- Closes a 14 g indoor quadcopter from below, carries its cell and motors, and stands on the ground. 200,000 a year.
- Datum: centre of the aircraft at ground level; arms on the diagonals.
- Circuit board above: underside at 9 mm, 1 mm thick; 20.5 mm waist, R15 hollows, R4.85 pods round the motors, each with a tip that reaches 5.25 mm from the motor's axis and is less than 50° wide beyond 5 mm.
- Motors: 6 mm diameter, at ±15.9/±15.9 mm, rear ends at 0.9 mm; leads rise on their inner sides.
- Cell: 15 × 17 × 7 mm, centred, base at 1.2 mm.
- Rear charging socket: 7.5 mm wide, 6.55 to 9 mm high, its mouth 10.95 mm behind the centre; plug forces must not rest on its solder.
- Upper cover's tabs: 5.5 mm radius about each motor, 40° wide, 10 to 10.9 mm high; to be latched.
- Screws 1 × 4 mm, heads 1.7 mm, driven from below, 12.8 mm out on each arm, ending at 12 mm.
- Landing legs: 2.2 mm ribbed pegs, 3 mm long, press in on the screw axes; each leg also bears 1.6 mm outward of its axis, up to 2.4 mm high. Up to 11 N each.

The shell must hold firmly and also spring over the cover's tabs, so it is moulded in PP with 0.8 mm walls.

At each tip a strap loops over the tab. Its bar moves 0.5 mm on legs 0.75 mm thick that bend over 4.3 mm, about 3% strain. The pod's wall is cut away behind the legs to free that length. The bar sits 0.2 mm above the tab, so a thick board still latches.

Each motor stands between three round feet tied by a web under it. They grip at 5.9 mm over 1.8 mm of height; the gap between the two inner feet lets the leads out.

Four 3.2 mm posts take the screws. Their 2 mm bores pass the driver and then hold the leg pegs. The tub is 17.6 mm wide inside at its floor, for the 17 mm cell. A notch in the rear wall supports the socket with 0.05 mm of play. Three tapered windows in the other walls need slides in the mould.

The model, in build123d:

```python
"""Lower shell."""

import functools
import math
from build123d import *

MOTOR_XY = 15.9
ARM = MOTOR_XY * math.sqrt(2)
ARM_ANGLES = {"rear left": 45, "rear right": 135, "front right": 225, "front left": 315}
POD_R = 4.85
WAIST = 10.25  # half the width between two arms
HOLLOW_R = 15
BLEND_R = 1.5
BOARD_Z, BOARD_T = 9, 1
RIM_Z = BOARD_Z + BOARD_T
SCREW_U = 12.8
TAB_T = 0.9
LEAD_IN = 0.3
BOSS_D = 2.7
SHELL_WALL = 0.8  # in PP, which fills this wall and lets the straps spring
KEEL_ROWS = [(BOARD_Z, 0, 0), (7, 0.2, 0.25), (4.6, 0.45, 1.1)]  # height, and how far the hollows and the pods draw in
BELLY_Z, BELLY_U, POD_FLOOR_Z, POD_FLOOR_U = 5, 10, 6.3, 18
TUB_Z, TUB_FLOOR_W, TUB_TOP_W, TUB_CORNER, TUB_ROUND = 0.4, 19, 20.3, 3, 0.7
POST_D = 3.2
POST_TIP_D = 2.2  # it bears on the board clear of the MOSFETs' solder joints
POST_BORE, SCREW_SEAT_Z, SCREW_HOLE = 2, 8, 1.2  # the bore takes a PH000 driver with a 1.5 shank
FOOT_D, FOOT_R, FOOT_ROUND, FOOT_ANGLES = 2.3, 3.3, 0.5, (0, 113, -113)
SPIDER_W, SPIDER_Z = 1.8, 0.1
STRAP_R, STRAP_T, STRAP_ARC, STRAP_GAP_ARC, STRAP_Z, STRAP_TOP = 5, 0.75, 82, 56, 8.6, 11.9
STRAP_ROOT_R, STRAP_ROOT_Z, STRAP_RELIEF_W = 4.45, POD_FLOOR_Z + SHELL_WALL, 1.8  # the legs stand free of the pod's wall down to here
STRAP_LEAD_IN = 0.4
STRAP_BAR_Z = RIM_Z + TAB_T + 0.2  # with play, so that it latches on a thick board too
PORT_Z0, PORT_Z1, PORT_W0, PORT_W1 = 2.7, 7.2, 2, 3.7
LEAD_WAY_W, LEAD_WAY_R = 3, 4.1  # takes the leads of a motor that stands 10 degrees askew
MOTOR_D, MOTOR_L, MOTOR_Z = 6, 12, 12.9
MOTOR_SEAT_D = 6.1
MOTOR_GRIP, MOTOR_GRIP_H = 0.1, 1.8  # how much the feet spring apart, and over what height
SOCKET_W = 7.5
SOCKET_H = 2.45
SOCKET_PLAY = 0.05


def on_arms(u=0, z=0):
    """A place on each arm, with x pointing outward."""
    return [Rot(0, 0, angle) * Pos(u, 0, z) for angle in ARM_ANGLES.values()]


def both_sides(half):
    """An outline from its half on the +v side."""
    return half + [(u, -v) for u, v in reversed(half) if v]


def plan(z, hollow_in=0, pod_in=0):
    """The X that board and shells share: four pods joined by four hollows, each drawn in by so much."""
    with BuildSketch(Plane.XY.offset(z)) as outline:
        Rectangle(2 * MOTOR_XY, 2 * MOTOR_XY)
        with PolarLocations(WAIST + HOLLOW_R, 4):
            Circle(HOLLOW_R + hollow_in, mode=Mode.SUBTRACT)
        with PolarLocations(ARM, 4, 45):
            Circle(POD_R - pod_in)
        necks = [v for v in outline.vertices() if WAIST * 1.5 < math.hypot(v.X, v.Y) < ARM + 0.5]
        fillet(necks, BLEND_R + pod_in)
    return outline.sketch


def sector(profile, arc):
    """A profile (radius, height) swept through an arc that lies evenly about +x."""
    with BuildPart() as swept:
        with BuildSketch(Plane.XZ.rotated((0, 0, -arc / 2))):
            Polygon(*profile, align=None)
        revolve(axis=Axis.Z, revolution_arc=arc)
    return swept.part


@functools.cache
def hull_form(inset=0):
    """Tub and arms of the lower shell as a solid; with an inset, the room in them."""
    with BuildPart() as keel:
        loft([plan(z, hollow + inset, pod + inset) for z, hollow, pod in KEEL_ROWS])
        with BuildSketch(Plane.XZ):
            belly = [(0, BELLY_Z), (BELLY_U, BELLY_Z), (POD_FLOOR_U, POD_FLOOR_Z), (32, POD_FLOOR_Z)]
            Polygon((0, 0), (32, 0), *[(u, z + inset) for u, z in reversed(belly)], align=None)
        revolve(axis=Axis.Z, mode=Mode.SUBTRACT)
    with BuildPart() as tub:
        for z, w in ((TUB_Z + inset, TUB_FLOOR_W + inset * 0.2), (BOARD_Z, TUB_TOP_W)):
            with BuildSketch(Plane.XY.offset(z)):
                RectangleRounded(w - 2 * inset, w - 2 * inset, TUB_CORNER)
        loft(ruled=True)
        fillet(tub.edges().group_by(Axis.Z)[0], TUB_ROUND - inset / 2)
        add(keel.part)
    return tub.part


def port(y0, y1):
    """The tapered window in the tub's front wall, between two depths."""
    with BuildPart() as opening:
        with BuildSketch(Plane.XZ.offset(y0)):
            Polygon((PORT_W0 / 2, PORT_Z0), (PORT_W1 / 2, PORT_Z1), (-PORT_W1 / 2, PORT_Z1), (-PORT_W0 / 2, PORT_Z0), align=None)
        extrude(amount=y1 - y0)
    return opening.part


def make_cage():
    """Three round feet that stand about a motor, tied under it."""
    with BuildPart() as cage:
        with BuildSketch():
            with Locations([Rot(0, 0, a) * Pos(FOOT_R, 0) for a in FOOT_ANGLES]):
                Circle(FOOT_D / 2 - 0.05)
        extrude(amount=BOARD_Z, taper=-0.6)
        fillet(cage.edges().group_by(Axis.Z)[0], FOOT_ROUND)
        with BuildSketch(Plane.XY.offset(SPIDER_Z)):
            Circle(SPIDER_W * 0.75)
            with Locations([Rot(0, 0, a) * Pos(FOOT_R / 2, 0) for a in FOOT_ANGLES]):
                Rectangle(FOOT_R, SPIDER_W)
        extrude(amount=MOTOR_Z - MOTOR_L - SPIDER_Z)
    return cage.part


def make_strap():
    """The loop at an arm's tip. Its bar springs 0.5 over the canopy's tab on two legs 4.3 long: about 3% strain."""
    r0, r1, root = STRAP_R, STRAP_R + STRAP_T, STRAP_ROOT_R
    with BuildPart() as strap:
        add(sector([(root - 0.5, POD_FLOOR_Z + 0.1), (root - 0.05, POD_FLOOR_Z + 0.1), (root + STRAP_T + 0.05, STRAP_ROOT_Z - 0.2), (r1, STRAP_Z), (r1, STRAP_TOP - 0.1), (r1 - 0.1, STRAP_TOP),
                    (r0 + STRAP_LEAD_IN, STRAP_TOP), (r0, STRAP_TOP - 0.5), (r0, STRAP_Z + 0.2), (root, STRAP_ROOT_Z), (root - 0.5, STRAP_ROOT_Z)], 180))
        for arc, top, mode in ((STRAP_ARC, STRAP_TOP, Mode.INTERSECT), (STRAP_GAP_ARC, STRAP_BAR_Z, Mode.SUBTRACT)):  # the legs' flanks have draft
            with BuildSketch(Plane.XY.offset(POD_FLOOR_Z)):
                Polygon(*both_sides([(2 * r1, 2 * r1 * math.tan(math.radians(arc / 2))), (0, 0)]), align=None)
            extrude(amount=top - POD_FLOOR_Z, taper=0.8, mode=mode)
    return strap.part


def strap_reliefs():
    """The pod's wall is left out behind each leg of a strap."""
    with BuildPart() as reliefs:
        with BuildSketch(Plane.XY.offset(STRAP_ROOT_Z)):
            with Locations([place * Rot(0, 0, way * (STRAP_ARC + STRAP_GAP_ARC) / 4) * Pos(MOTOR_D / 2, 0) for place in on_arms(ARM) for way in (1, -1)]):
                Rectangle(STRAP_R + 0.2 - MOTOR_D / 2, STRAP_RELIEF_W, align=(Align.MIN, Align.CENTER))
        extrude(amount=BOARD_Z - STRAP_ROOT_Z)
    return reliefs.part


def socket_cradle():
    """The notch in the rear wall; it holds the socket's mouth from both sides and from below"""
    with BuildPart() as notch:
        with Locations((0, WAIST, BOARD_Z)):
            Box(SOCKET_W + 2 * SOCKET_PLAY, 3, 2 * (SOCKET_H + SOCKET_PLAY))
    return notch.part


def motor_wells():
    """The motors' seats in the cages, each with a way for its leads."""
    with BuildPart() as well:
        with BuildSketch(Plane.YZ):
            r, floor = MOTOR_SEAT_D / 2, MOTOR_Z - MOTOR_L
            grip = MOTOR_D / 2 - MOTOR_GRIP / 2  # straight where the feet hold the can, drafted above
            Polygon((0, floor), (grip, floor), (grip, floor + MOTOR_GRIP_H), (r - 0.04, floor + MOTOR_GRIP_H + LEAD_IN), (r + 0.03, BOARD_Z - LEAD_IN), (r + LEAD_IN, BOARD_Z),
                    (0, BOARD_Z), align=None)
        revolve(axis=Axis.Z)
        with BuildSketch(Plane.XY.offset(BELLY_Z)):
            with Locations((-LEAD_WAY_R / 2, 0)):
                RectangleRounded(LEAD_WAY_R, LEAD_WAY_W, 0.4)
        extrude(amount=BOARD_Z - BELLY_Z)
    with BuildPart() as wells:
        with Locations(on_arms(ARM)):
            add(well.part)
    return wells.part


@functools.cache
def make_lower_shell():
    with BuildPart() as post:
        with BuildSketch(Plane.XZ):
            r, bore = POST_D / 2, POST_BORE / 2
            Polygon((bore + 0.15, 0), (r - 0.15, 0), (r - 0.05, 0.15), (r + 0.01, BELLY_Z + 0.9), (r - 0.02, SCREW_SEAT_Z - 0.2), (BOSS_D / 2 + 0.03, SCREW_SEAT_Z + 0.4),
                    (POST_TIP_D / 2, BOARD_Z), (SCREW_HOLE / 2, BOARD_Z), (SCREW_HOLE / 2, SCREW_SEAT_Z), (bore - 0.08, SCREW_SEAT_Z), (bore, 0.15), align=None)
        revolve(axis=Axis.Z)
    with BuildPart() as shell:
        add(hull_form())
        add(hull_form(SHELL_WALL), mode=Mode.SUBTRACT)
        with Locations(on_arms(SCREW_U)):
            Cylinder((POST_D + POST_BORE) / 4, 2 * BOARD_Z, mode=Mode.SUBTRACT)
            add(post.part)
        add(strap_reliefs(), mode=Mode.SUBTRACT)
        with Locations(on_arms(ARM)):
            add(make_cage())
            add(make_strap())
        add(motor_wells(), mode=Mode.SUBTRACT)
        with PolarLocations(0, 3, -90, 270):
            add(port(WAIST - 2.5, WAIST + 1), mode=Mode.SUBTRACT)
        add(socket_cradle(), mode=Mode.SUBTRACT)
    return shell.part


result = make_lower_shell()
```
